This body houses a 29.5 mm ball that shuts a gas branch by a quarter turn. Open, it lets a 15 mm probe through. Datum: ball centre, z along the flow, x along the stem.

- Pipe fitting, R1/2 taper: enters at z = 30, up to 15 mm deep plus a plain 1 mm nose.
- Seat, 24 mm across: backed at z = 13.5.
- Cap: M32 x 1.5 thread from z = -23 to -16, 29.7 mm nose to -10.5, flange at -26 with a 35 x 32 x 1 gasket.
- Stem, 12 mm: its 15 mm collar and washer bear outward at x = 17.5 and must never blow out.
- Packing, 15 mm across, x = 19 to 23; an M16 x 1 gland presses it.
- Lever tab: 16 mm wide, 14 to 17 mm from the stem axis, reaching in to x = 25. Stop it on the -z side (open) and the -y side (shut), at 8 N m.
- Gas 16 bar, test 24 bar, -40 to 200 °C.
- 3,000 a year.

Ports on two axes, a stem boss and two stops would mean much milling from bar, so I cast the body in CF8M, the casting grade of 316, and machine only bores, threads and faces.

The chamber opens fully toward the cap. The stem can then go in from inside, behind a 1.5 mm shoulder with a 12.2 mm hole. On test the gas pushes it with 117 mm² x 2.4 MPa = 280 N, about 4 MPa of shear in that shoulder.

The chamber wall is 2.25 mm. Over the cap thread 1.5 mm remains: 2.4 x 32 / (2 x 1.5) = 26 MPa. A 25 mm hexagon leaves 2 mm outside the pipe thread and takes the spanner.

Both stops are cast on the stem boss. At 15.5 mm from the axis, 8 N m presses with 516 N. A 3.5 mm finger on the open stop would see about 160 MPa at its root. That is below the 205 MPa yield of the cold casting, but at 200 °C only about 150 MPa is left, so such a finger would be some 10 MPa over and could yield on a hot valve. I therefore make it 4.5 mm: 516 x 3.5 / (5.5 x 4.5² / 6) = 97 MPa. A blank lug beside them is drilled only on lockable valves.

CAD program (build123d, mm):

```python
"""Valve body."""

from build123d import *

PIPE_M = 20.955
FINE_P = 1.5
CAP_M = 32
GLAND_M = 16
BODY_D, BODY_AF, BODY_TOP, SHOULDER_Z, BAND_D, BAND_Z, JOINT_Z = 35, 25, 30, 18, 37, -17, -26
PORT_TAP = 15
PORT_CORE = 18.63
SEAT_D = 24
SEAT_BACK = 13.5
CHAMBER_Z = 10.5
JOINT_SEAL_D = 35
JOINT_SEAL_T = 1
BODY_THREAD_L = 12
NIP, CAP_DRAW = 0.04, 0.2  # drawn home onto the body, the cap squeezes its gasket by 24% and each seat by 0.14
BODY_END = JOINT_Z + CAP_DRAW
BOSS_D, BOSS_X, STOP_X, STOP_T = 20, 31, 25, 5.5
BOX_D, BOX_X, STEM_HOLE, PACKING_L = 15, 19, 12.2, 4
THRUST_D = 15.5
THRUST_X = 17.5
GLAND_X = BOX_X + PACKING_L
LEVER_T = 3
TAB_Z, TAB_W = -14, 16
UP, DOWN = (Align.CENTER, Align.CENTER, Align.MIN), (Align.CENTER, Align.CENTER, Align.MAX)
CUT = Mode.SUBTRACT


def section(*points):
    """Half section through (diameter, z) points, to revolve about z."""
    with BuildSketch(Plane.XZ) as half:
        Polygon(*[(d / 2, z) for d, z in points], align=None)
    return half.sketch


def hexagon(af, z, rotation=0):
    with BuildSketch(Plane.XY.offset(z)) as flats:
        RegularPolygon(af / 2, 6, major_radius=False, rotation=rotation)
    return flats.sketch


def tapped_hole(d, depth, core, drilled):
    Cylinder(d / 2, depth, align=DOWN, mode=CUT)
    Cylinder(core / 2, drilled, align=DOWN, mode=CUT)


def port(face):
    """The inside of a valve end: Rp1/2 port and seat pocket."""
    way = face / abs(face)
    steps = [(0, 0), (PIPE_M + 0.6, 0), (PIPE_M, 0.3), (PIPE_M, PORT_TAP), (PORT_CORE, PORT_TAP)]
    pocket = [(PORT_CORE, SEAT_BACK), (SEAT_D, SEAT_BACK), (SEAT_D, CHAMBER_Z + 0.4), (SEAT_D + 0.8, CHAMBER_Z), (0, CHAMBER_Z)]
    return section(*[(d, face - way * depth) for d, depth in steps], *[(d, way * z) for d, z in pocket])


chamber, thread_end, reach, face = CAP_M - FINE_P, JOINT_Z + BODY_THREAD_L, LEVER_T - TAB_Z, TAB_W / 2
recess = JOINT_Z + JOINT_SEAL_T - NIP
with BuildPart() as body:
    extrude(hexagon(BODY_AF, SHOULDER_Z, 30), BODY_TOP - SHOULDER_Z)
    revolve(section((0, 0), (BODY_AF + 3, 0), (BODY_AF + 3, BODY_TOP - 1), (BODY_AF - 0.4, BODY_TOP), (0, BODY_TOP)),
            Axis.Z, mode=Mode.INTERSECT)
    revolve(section((0, BODY_END), (BAND_D, BODY_END), (BAND_D, BAND_Z), (BODY_D, BAND_Z + 2), (BODY_D, SHOULDER_Z - 1),
                    (BODY_D - 2, SHOULDER_Z), (0, SHOULDER_Z)), Axis.Z)
    with Locations(Plane.YZ):
        Cylinder(BOSS_D / 2, BOSS_X, align=UP)
    with BuildSketch(Plane.YZ.offset(STOP_X)):
        Polygon((0, 0), (0, TAB_Z + 2), (face, TAB_Z + 2), (face, -reach), (face + 4.5, -reach), (face + 4.5, 0),
                align=None)  # open stop: its finger takes the lever's 8 N m at 200 C
        Polygon((0, face), (0, face + 9), (-reach, face + 3), (-reach, face), align=None)  # shut stop
        with Locations((0, SHOULDER_Z / 2)):  # blank lug, drilled only on lockable valves
            SlotOverall(SHOULDER_Z, 7, rotation=90)
    extrude(amount=STOP_T)
    revolve(port(BODY_TOP), Axis.Z, mode=CUT)
    revolve(section((0, JOINT_Z), (JOINT_SEAL_D, JOINT_Z), (JOINT_SEAL_D, recess), (CAP_M, recess), (CAP_M, thread_end),
                    (chamber, thread_end), (chamber, CHAMBER_Z), (0, CHAMBER_Z)), Axis.Z, mode=CUT)
    with Locations(Plane.YZ.offset(BOSS_X)):
        tapped_hole(GLAND_M, BOSS_X - GLAND_X, BOX_D, BOSS_X - BOX_X)
        Cylinder(STEM_HOLE / 2, BOSS_X, align=DOWN, mode=CUT)
    with Locations(Plane.YZ):  # the shoulder that holds the stem in
        Cylinder(THRUST_D / 2, THRUST_X, align=UP, mode=CUT)

result = body.part
```
